On a solar panel's rear glass, a housing encloses a bypass diode and the start of a lead. Positions (mm) are from the centre of a 12 mm hole in the glass, heights from its surface.
- Silicone bond below: 0.8 mm.
- Two 0.8 mm copper terminals (x to 39.5, y to ±9.6), undersides 7.1 up and outer long edges folded down to 3.2 up, have 2.3 mm holes at (−7.2, ±5.2), (37, 3) and (7.5, −5.2).
- The diode, 10.2 × 15.2, hangs below them at x = 16.5 or 29.5, by polarity, down to 2.6 up. It loses 4.6 W.
- Two ribbons from the solar cells, 6 × 0.3, rise through the hole at x = ±3 and are soldered on top of the terminals.
- The 5.7 mm lead leaves towards −x, 5.8 up. Its core is welded from below at x = −10 to −5. A clamp 9 wide, welded to the housing, covers it at x = −25 to −20.5.
- Liquid potting fills the housing. The lid has spring loops at x = −8 and 28, both sides.
- Depth available: 21, with lid.
- 1500 V, IP68, −40 to 85 °C, 30 years.
- 2,000,000 a year.

Potting does the sealing, so the housing is first of all a tub that must not leak while it is filled. I mould it in flame-retardant, glass-filled PBT, 70 × 25 × 13 mm with 1.6 mm walls and 1° of draft. The lid's four catches stand 0.8 mm out from the wall, which needs no snap openings.

The floor is open where something must pass. A 13 mm port clears the hole in the glass, and a slot beside it lets a welding electrode reach under the lead's core. A 25 × 15 mm window spans both diode positions, so one body serves either polarity. Below the diode's body there is then 2.6 mm of potting and no plastic on the way to the glass.

Four feet, 0.8 mm high, set the bond's thickness. The terminals rest on pillars, whose 2 mm posts are melted into 3.2 mm heads. At the lead's end, a saddle with half of a 5.1 mm bore bites 0.3 mm into the jacket.

The model, in FreeCAD:

```python
"""Diode housing: a plain tub, from make_middle_box, and a saddle for the lead.

x = y = 0 at the centre of the hole in the glass; z = 0 under the floor, 0.8 above the glass.
"""

import math
import FreeCAD as App
import Part
from FreeCAD import Vector

BOX_L = 70
BOX_W = 25
BOX_R = 8
BOX_SHIFT = 10
BOX_H = 13
BOX_WALL = 1.6
DRAFT = 1
PORT_D, WELD_SLOT, HEAT_X, HEAT_WINDOW = 13, (34, 6.6), 23, (25, 15, 2)  # openings in the floor
BOND, FOOT_D, FEET = 0.8, 2.4, (56, 9)  # the feet keep the bond line open
LOOP_X = 18
PLAY = 0.2
CATCH, CATCH_W, CATCH_H, BARB = 6.5, 5, 2, 0.7  # catches outside the wall, for the lid's loops
STRIP_T = 0.8
STRIP_Z = 6.3
OUTER_POSTS, INNER_POSTS = [(-7.2, -5.2), (-7.2, 5.2), (37, 3)], [(7.5, -5.2)]
POST_D = 2
HEAD_D = 3.2
HEAD_H = 0.8
SUPPORT_D = 3.4
CABLE_D = 5.7
CORE_D = 2.6
GRIP_D = 5.1
CABLE_Z = STRIP_Z - CORE_D / 2  # the core is welded under a terminal
CLAMP_X = BOX_SHIFT - BOX_L / 2
CLAMP_L = 4.5
CLAMP_W = 9
FLARE = 0.8
LEAN = 0.1  # step of draft and play in small mouldings


def drafted(height):
    """How far a drafted wall leans over a height."""
    return height * math.tan(math.radians(DRAFT))


def rounded_rectangle(length, width, radius, x, z):
    """A level outline centred on (x, 0, z)."""
    arcs = []
    for i, (sx, sy) in enumerate([(1, 1), (-1, 1), (-1, -1), (1, -1)]):
        centre = Vector(x + sx * (length / 2 - radius), sy * (width / 2 - radius), z)
        circle = Part.Circle(centre, Vector(0, 0, 1), radius)
        arcs.append(Part.ArcOfCircle(circle, i * math.pi / 2, (i + 1) * math.pi / 2))
    edges = []
    for arc, following in zip(arcs, arcs[1:] + arcs[:1]):
        edges.append(arc.toShape())
        edges.append(Part.LineSegment(arc.EndPoint, following.StartPoint).toShape())
    return Part.Wire(edges)


def tub(inset):
    """The box's drafted outside, or with an inset its room."""
    outlines = []
    for z in (inset, BOX_H):
        step = inset + drafted(BOX_H - z)
        outlines.append(rounded_rectangle(BOX_L - 2 * step, BOX_W - 2 * step, BOX_R - step, BOX_SHIFT, z))
    solid = Part.makeLoft(outlines, True, True)
    if inset:
        bottom = [e for e in solid.Edges if abs(e.CenterOfMass.z - inset) < 1e-4]
        solid = solid.makeFillet(inset / 2, bottom)
    return solid


def clamp_gap():
    """The notch in the end wall, which the cable clamp fills."""
    top = CLAMP_W / 2 + (BOX_H - CABLE_Z) * math.sin(math.radians(DRAFT))
    return [(-CLAMP_W / 2, CABLE_Z), (CLAMP_W / 2, CABLE_Z), (top, BOX_H), (-top, BOX_H)]


def cable_way():
    """Between saddle and clamp: a flared mouth for the lead to bend in, then a land that bites into the jacket."""
    along = Vector(1, 0, 0)
    mouth = Part.makeCone(GRIP_D / 2 + FLARE, GRIP_D / 2, BOX_WALL, Vector(CLAMP_X, 0, CABLE_Z), along)
    land = Part.makeCylinder(GRIP_D / 2, CLAMP_L - FLARE - BOX_WALL, Vector(CLAMP_X + BOX_WALL, 0, CABLE_Z), along)
    end = Part.makeCone(GRIP_D / 2, CABLE_D / 2, FLARE, Vector(CLAMP_X + CLAMP_L - FLARE, 0, CABLE_Z), along)
    return mouth.multiFuse([land, end])


def floor_openings():
    """For the ribbon tails, for the electrode under the lead's weld, and for potting between diode and glass."""
    length, width = WELD_SLOT
    port_r, slot_r = PORT_D / 2, width / 2
    meet = -math.sqrt(port_r ** 2 - slot_r ** 2)
    end = slot_r - length / 2
    port = Part.Wire([
        Part.Arc(Vector(meet, -slot_r, 0), Vector(port_r, 0, 0), Vector(meet, slot_r, 0)).toShape(),
        Part.LineSegment(Vector(meet, slot_r, 0), Vector(end, slot_r, 0)).toShape(),
        Part.Arc(Vector(end, slot_r, 0), Vector(-length / 2, 0, 0), Vector(end, -slot_r, 0)).toShape(),
        Part.LineSegment(Vector(end, -slot_r, 0), Vector(meet, -slot_r, 0)).toShape(),
    ])
    window = rounded_rectangle(*HEAT_WINDOW, HEAT_X, 0)
    return [Part.Face(port), Part.Face(window)]


def make_middle_box(staked=True):
    outside, room, openings = tub(0), tub(BOX_WALL), floor_openings()
    catch_z, root, tip = BOX_H - CATCH, BOX_W / 2 - PLAY, BOX_W / 2 + BARB
    part = outside.cut(room)
    for opening in openings:
        part = part.cut(opening.extrude(Vector(0, 0, BOX_WALL)))

    added = []
    support_r, support_h = SUPPORT_D / 2 - LEAN, STRIP_Z - BOX_WALL
    for x, y in OUTER_POSTS + INNER_POSTS:
        added.append(Part.makeCone(support_r + drafted(support_h), support_r, support_h, Vector(x, y, BOX_WALL)))
        post_h = STRIP_T + HEAD_H * (1 if staked else (HEAD_D / POST_D) ** 2)
        added.append(Part.makeCylinder(POST_D / 2, post_h, Vector(x, y, STRIP_Z)))
        if staked:
            added.append(Part.makeCylinder(HEAD_D / 2, HEAD_H, Vector(x, y, STRIP_Z + STRIP_T)))

    profile = [(root, catch_z), (tip, catch_z), (tip, catch_z + 2 * PLAY), (root, catch_z + CATCH_H)]
    for x in (BOX_SHIFT - LOOP_X, BOX_SHIFT + LOOP_X):
        for side in (-1, 1):
            points = [Vector(x - CATCH_W / 2, side * y, z) for y, z in profile]
            face = Part.Face(Part.makePolygon(points + points[:1]))
            added.append(face.extrude(Vector(CATCH_W, 0, 0)))

    for x in (BOX_SHIFT - FEET[0] / 2, BOX_SHIFT + FEET[0] / 2):
        for y in (-FEET[1] / 2, FEET[1] / 2):
            added.append(Part.makeCylinder(FOOT_D / 2, BOND, Vector(x, y, -BOND)))
    return part.multiFuse(added).removeSplitter()


staked = True

body, way = make_middle_box(staked), cable_way()

outlines = []
for z in (BOX_WALL, CABLE_Z):
    step = drafted(z - BOX_WALL)
    x1, x2 = CLAMP_X + BOX_WALL / 2 + step, CLAMP_X + CLAMP_L - step
    y = CLAMP_W / 2 - step
    outlines.append(Part.makePolygon([
        Vector(x1, -y, z), Vector(x2, -y, z), Vector(x2, y, z), Vector(x1, y, z), Vector(x1, -y, z)]))
saddle = Part.makeLoft(outlines, True, True)

points = [Vector(CLAMP_X, y, z) for y, z in clamp_gap()]
gap = Part.Face(Part.makePolygon(points + points[:1])).extrude(Vector(CLAMP_L, 0, 0))

part = body.fuse(saddle).removeSplitter()
part = part.cut(gap).cut(way).removeSplitter()

result = part
Part.show(result)
```
